The rotor of a small outrunner motor needs a ring that closes the magnetic path behind its magnets and joins them to the aluminium bell top. Heights count from the underside of the motor's fixed base: the bell top offers a spigot of 15.93 mm diameter with a wall of about 0.75 mm from 6.5 up to a shoulder at 7.9 mm, with a 0.2 mm chamfer round its lower edge, and the twelve-pole magnet ring, 15.86 mm outside, is bonded in from 2.9 to 6.5 mm. The ring spins at up to 10,000 rpm in dry air inside a fixed cup of 18.4 mm bore, over a lead guard whose top is at 2.2 mm; the yearly need is 400,000.

Flux has to pass from each magnet pole to the next, so the ring must be a magnetic steel; the aluminium top cannot do this. Mild steel tube is turned, bored and parted off in one chucking, which keeps bore and outside concentric for balance. Nickel plating keeps rust off.

One plain bore of 15.9 mm serves both neighbours. It grips the spigot with 0.03 mm of interference over 1.05 mm, which is what the chamfers on spigot and ring leave of 1.4 mm, and leaves 0.04 mm on the diameter for the magnets' glue. The thin spigot yields more than the steel, so the ring's hoop stress stays near 100 MPa. A 0.15 mm chamfer at the upper end starts the press.

The outside is 17.5 mm. That gives 0.8 mm of steel behind the magnets and 0.45 mm of air to the cup. The ring runs from the shoulder down to 2.8 mm, which covers the magnets' full height and clears the lead guard by 0.6 mm.

The model, in build123d:

```python
"""Flux ring. The bell's steel skirt, pressed onto its spigot up to the shoulder."""

from build123d import *

BELL_D = 17.5
BELL_SHOULDER = 7.9
RING_BORE = 15.9
RING_RIM = 2.8
BORE_CHAMFER = 0.15


def level(z):
    return Plane.XY.offset(z)


def ring(outer, inner, z0, high):
    with BuildPart() as part:
        with BuildSketch(level(z0)):
            Circle(outer / 2)
            Circle(inner / 2, mode=Mode.SUBTRACT)
        extrude(amount=high)
    return part.part


with BuildPart() as skirt:
    add(ring(BELL_D, RING_BORE, RING_RIM, BELL_SHOULDER - RING_RIM))
    chamfer(skirt.edges().group_by(Axis.Z)[-1].sort_by(SortBy.RADIUS)[0], BORE_CHAMFER)

result = skirt.part
```
